In a rotary selector valve this piece turns against a polished plastic face and joins its centre hole to one of ten places on a 6 mm radius, 36° apart. The hole mouths are 1.5 mm wide. Springs press it with 460 N, and the liquid, water or methanol mix, reaches 7 bar. Measured from the sealing face, the driving shaft's cup, 16 mm across, begins 3 mm back and has its floor at 6. Three 3 mm pins stand 3 mm out of that floor on a 4.8 mm radius, at 0, 180 and 270°, counted anticlockwise as seen from the shaft. With the shaft at home, the hole to be joined lies at 135° on the same count. Friction on the face takes about 0.3 N m. It is a wear part, changed from the front by a technician, and the first fit calls for 60 a year.

The rotor is the valve's only seal, so it must be softer than the face it runs on and must not score it. PTFE filled with 20 % PEEK does that; the cup stops it from spreading under load. It is turned, then the groove and pin holes are milled.

At 15.9 mm across with 0.3 mm edge chamfers, the face is 184 mm²: 460 / 184 = 2.5 MPa, against 0.7 MPa of liquid. A radial groove 1 mm wide and 0.7 deep runs from the centre to the 6 mm radius. It passes between the pin holes, which end 2.7 mm behind the face.

The three pins share 0.3 N m as 21 N each, about 2.3 MPa on the hole walls. Their uneven spacing lets the rotor go on one way only. Half of its 6 mm stands out of the cup, and a groove round that half gives a lever its hold.

CAD program (build123d, mm):

```python
"""Valve rotor."""

import math
from build123d import *

PIN_PLAY = 0.05  # round a dowel, in the piece that slides on to it
EDGE = 0.3
RING_R = 6
HOME = 45  # angle of the hole joined at home, seen from the sealing face; seen from the shaft, as drawn here, it is 180 - 45 = 135
ROTOR_D = 15.9
ROTOR_T = 6
GROOVE_W, GROOVE_DEPTH = 1, 0.7
ROTOR_PIN, ROTOR_PIN_R, ROTOR_PIN_ANGLES, ROTOR_PIN_OUT = 3, 4.8, (0, 180, 270), 3  # three pins, unevenly spaced: the rotor goes on one way only
PRY_Z = 1.4
PRY_W = 1
PRY_D = 14.5
DOWN = (Align.CENTER, Align.CENTER, Align.MAX)


def polar(r, angle, z=0):
    return Vector(r * math.cos(math.radians(angle)), r * math.sin(math.radians(angle)), z)


def chamfered(profile):
    """The corners of a profile; a third number chamfers that corner."""
    points = []
    for before, (r, z, *size), after in zip(profile[-1:] + profile, profile, profile[1:] + profile[:1]):
        corner = Vector(r, z)
        ends = [corner + (Vector(*p[:2]) - corner).normalized() * size[0] for p in (before, after)] if size else [corner]
        points += [(p.X, p.Y) for p in ends]
    return points


def half_section(profile):
    """The sketch that a turned piece is revolved from: (radius, z) all round."""
    with BuildSketch(Plane.XZ) as sketch:
        with BuildLine():
            Polyline(chamfered(profile), close=True)
        make_face()
    return sketch.sketch


def drill(place, d, depth):
    """A flat-ended hole into the face at place, whose z points out of the metal."""
    with Locations(place):
        Cylinder(d / 2, depth, align=DOWN, mode=Mode.SUBTRACT)


ROTOR_PROFILE = [(0, 0), (ROTOR_D / 2, 0, EDGE), (ROTOR_D / 2, PRY_Z), (PRY_D / 2, PRY_Z), (PRY_D / 2, PRY_Z + PRY_W), (ROTOR_D / 2, PRY_Z + PRY_W), (ROTOR_D / 2, ROTOR_T, EDGE), (0, ROTOR_T)]
ROTOR_PINS, GROOVE_END = [polar(ROTOR_PIN_R, angle) for angle in ROTOR_PIN_ANGLES], polar(RING_R, 180 - HOME)

with BuildPart() as part:
    revolve(half_section(ROTOR_PROFILE), Axis.Z)
    with BuildSketch():
        SlotCenterPoint(GROOVE_END / 2, GROOVE_END, GROOVE_W)
    extrude(amount=GROOVE_DEPTH, dir=(0, 0, 1), mode=Mode.SUBTRACT)
    for pin in ROTOR_PINS:
        drill(Pos(pin.X, pin.Y, ROTOR_T), ROTOR_PIN + PIN_PLAY, ROTOR_PIN_OUT + EDGE)

result = part.part
```
